The torch arm of a welding carriage swings round and slides on an upright post. Design the post.

Below, it is bonded into a steel foot with a 32 mm bore, 28 mm high. It then enters a 32.2 mm hole in the deck under the foot, where 5.5 mm of depth is free.

Above the foot, the arm's clamp has a 35 mm bore and is 42 mm long. The operator slides it through 40 mm of height, turns it all round and locks it by hand.

- Moment at the foot: 30 N m, including knocks.
- The arm must not sink into the foot's bond under load.
- The carriage is lifted by hand, so weight counts.
- Spatter and damp air.
- Quantity: 3,000 a year.

The clamp's 42 mm and its 40 mm of travel ask for 82 mm of plain post, so I leave 83 mm above the foot, at 34.96 mm for a sliding fit in the 35 mm bore.

Below that the post steps down to 31.94 mm for 32.5 mm. The 0.06 mm of play leaves room for the retaining compound. The step rests on the foot, so the arm's weight doesn't load the bond. The last 4.5 mm enter the deck and centre the post there.

S235 tube with a 24 mm bore is enough. At the reduced part, 30 N m / 2,180 mm³ gives 14 MPa. The post weighs about 0.4 kg. Turning both diameters keeps them in line. Only its top end and bore are painted. The clamp's seat and the bonded end stay bare, so the seat needs oil against rust.

The part in build123d (millimetres):

```python
"""Post. It stands along z; the deck's top, on which the foot sits, is at z = 112, not at 0."""

from build123d import *

DECK = 112
WALL = 3.5
POST_D = 35
POST_BORE = 24
POST_TOP = 223
POST_SPIGOT = 32
POST_FOOT_HEIGHT = 28


def outline(corners, plane=Plane.XY):
    """A polygon; a corner's third number is its radius."""
    with BuildSketch(plane) as sketch:
        with BuildLine():
            Polyline([c[:2] for c in corners], close=True)
        make_face()
        for u, v, radius in (c for c in corners if len(c) == 3):
            fillet(sketch.vertices().sort_by_distance((u, v, 0))[0], radius)
    return sketch.sketch


def turn(profile, place=Pos(), mode=Mode.ADD):
    """Revolves (radius, z) corners about the z of place."""
    revolve(place * outline(profile, Plane.XZ), Axis.Z.located(place), mode=mode)


def tube_profile(bore, d, z0, z1, edge=0.5):
    inner, outer = bore / 2, d / 2
    skin = [(outer - edge, z0), (outer, z0 + edge), (outer, z1 - edge), (outer - edge, z1)]
    return skin + ([(inner + edge, z1), (inner, z1 - edge), (inner, z0 + edge), (inner + edge, z0)] if bore else [(0, z1), (0, z0)])


CEILING = DECK - WALL
POST_PAD = CEILING - 2
POST_SHOULDER = DECK + POST_FOOT_HEIGHT
POST = [(POST_SPIGOT / 2 - 0.5, POST_PAD + 1), (POST_SPIGOT / 2 - 0.03, POST_PAD + 2), (POST_SPIGOT / 2 - 0.03, POST_SHOULDER),  # play for retaining compound
        (POST_D / 2 - 0.02, POST_SHOULDER), *tube_profile(POST_BORE, POST_D - 0.04, POST_PAD + 1, POST_TOP, 1)[2:]]

with BuildPart() as post:
    turn(POST)

result = post.part
```
